On top of a robot's mast, a weatherproof housing turns with the pan axis, holds a tilt gearmotor, a video unit and a fan, and carries a 1.7 kg camera on its side. From the pan axis at its underside (x across, y rearward, z up), a 44 mm hub bolts on below with three M4 screws on a 30 mm circle. The tilt shaft leaves toward +x at y −50, z 45, and its gearbox takes M4 screws at y −15 and −63, z 30 and 60; the camera's mounting starts at x 29. The video unit, 42 × 25 × 56 mm, has M3 threads at x −22, z 44, 58 and 72 facing forward, and a service socket at x 0, z 58; a plate under the same three screws, bedded in sealant, covers the way to it. It needs M12 cable sockets at the rear and below and an M6 aerial on top, and must open from the side; 40 a year.

The camera hangs on one side wall and the hub on the floor, so those two must stay square and stiff. Welded sheet would need straightening and machining afterwards, so the box is milled from a 6061 block in one piece, 60 × 215 × 100 mm.

It is one pocket, 56 mm deep and open to −x, where a cover closes it. The 13 mm corner radii suit a stout cutter and leave metal for the cover's four M3 threads.

The side wall is 4 mm, enough to sink the gearbox screws flush beside the camera. The floor is 8 mm, for the hub's M4 threads. Front, rear and top are 5 mm.

Ten 7 mm holes in the floor let the fan's air out downward, away from rain. The front has the video unit's screw holes and a 22 mm service opening, which the plate closes against rain. Threads for the sockets and the aerial are cut straight into the walls.

CAD program (OpenSCAD, mm):

```openscad
// Head box. From the pan axis and its own underside.

$fn = 96;
eps = 0.01;

THIN_SHEET = 2.66;
HEAD_X = [-35, 28];
HEAD_Y = [-135, 80];
HEAD_HEIGHT = 100;
TILT_AT = [-50, 45];
CLEAR_3 = 3.4;
CLEAR_4 = 4.5;

function polar(r, angle) = [r * cos(angle), r * sin(angle)];

function bolt_circle(d, count, start = 0) =
    [for (k = [0 : count - 1]) polar(d / 2, start + 360 * k / count)];

HUB_SCREWS = bolt_circle(30, 3, 60);
HEAD_RIM = HEAD_X[0] + THIN_SHEET;
HEAD_WALL = 4;
HEAD_SIDE = 5;
HEAD_FLOOR = 8;
HEAD_CORNER = 13;
HEAD_SCREWS = [for (y = [HEAD_Y[0] + 5, HEAD_Y[1] - 5], z = [5, HEAD_HEIGHT - 5]) [y, z]];
TILT_SCREWS = [for (a = [-35, 13], b = [-15, 15]) [a, b]];  // on the gearbox
VIDEO_SCREWS = [for (z = [44, 58, 72]) [-22, z]];
HEAD_OUTLETS = [for (x = [-18, -6], y = [-95 : 11 : -51]) [x, y]];
SERVICE_HOLE = [0, 58];  // to the video unit's service socket
HEAD_AERIAL_AT = [-20, -113];
REAR_PLUG = [-10, 50];
FLOOR_PLUG = [5, 58];

far = HEAD_X[1];
front = HEAD_Y[0];
rear = HEAD_Y[1];

// Places on a face such as "+z", their z pointing out of it.
// Points give the other two coordinates in the order x, y, z.
module spots(face, level, points) {
    turn = face == "+x" ? [0, 90, 0]
         : face == "-x" ? [0, -90, 0]
         : face == "+y" ? [-90, 0, 0]
         : face == "-y" ? [90, 0, 0]
         : face == "-z" ? [180, 0, 0]
         : [0, 0, 0];
    for (p = points)
        translate(face[1] == "x" ? [level, p[0], p[1]]
                : face[1] == "y" ? [p[0], level, p[1]]
                : [p[0], p[1], level])
            rotate(turn)
                children();
}

module oblong(x0, x1, y0, y1, radius) {
    hull()
        for (x = [x0 + radius, x1 - radius], y = [y0 + radius, y1 - radius])
            translate([x, y])
                circle(radius);
}

// Extrudes a YZ profile along x from start to end.
module pad(start, end) {
    translate([start, 0, 0])
        rotate([90, 0, 90])
            linear_extrude(end - start)
                children();
}

// Plain holes; those of 3, 4, 6 and 12 mm are tapped, the last M12 x 1.
module holes(face, level, points, d, depth) {
    spots(face, level, points)
        translate([0, 0, -depth])
            cylinder(d = d, h = depth + eps);
}

module countersunk(face, level, points, d, depth, mouth) {
    spots(face, level, points)
        rotate_extrude()
            polygon([
                [0, eps],
                [mouth / 2 + eps, eps],
                [d / 2, (d - mouth) / 2],
                [d / 2, -depth],
                [0, -depth]
            ]);
}

// The floor plug's hole ends level with the floor, under the start of the rounded corner.
module floor_plug() {
    holes("-z", 0, [FLOOR_PLUG], 12, HEAD_FLOOR);
    intersection() {
        holes("-z", 0, [FLOOR_PLUG], 12, HEAD_FLOOR + eps);
        translate([-50, 0, -1])
            cube([100, rear - HEAD_SIDE - HEAD_CORNER + eps, 20]);
    }
}

difference() {
    pad(HEAD_RIM, far)
        oblong(front, rear, 0, HEAD_HEIGHT, 2);
    pad(HEAD_RIM - eps, far - HEAD_WALL)
        oblong(front + HEAD_SIDE, rear - HEAD_SIDE, HEAD_FLOOR, HEAD_HEIGHT - HEAD_SIDE, HEAD_CORNER);

    holes("-x", HEAD_RIM, HEAD_SCREWS, 3, 10);
    holes("+x", far, [TILT_AT], 14, HEAD_WALL + eps);
    countersunk("+x", far, [for (s = TILT_SCREWS) [TILT_AT[0] - s[0], TILT_AT[1] + s[1]]],
                CLEAR_4, HEAD_WALL + eps, 2.24 * 4);
    holes("-z", 0, HUB_SCREWS, 4, HEAD_FLOOR + eps);
    holes("-z", 0, HEAD_OUTLETS, 7, HEAD_FLOOR + eps);
    holes("-y", front, VIDEO_SCREWS, CLEAR_3, HEAD_SIDE + eps);
    holes("-y", front, [SERVICE_HOLE], 22, HEAD_SIDE + eps);
    holes("+z", HEAD_HEIGHT, [HEAD_AERIAL_AT], 6, HEAD_SIDE + eps);
    holes("+y", rear, [REAR_PLUG], 12, 8);
    floor_plug();
}
```
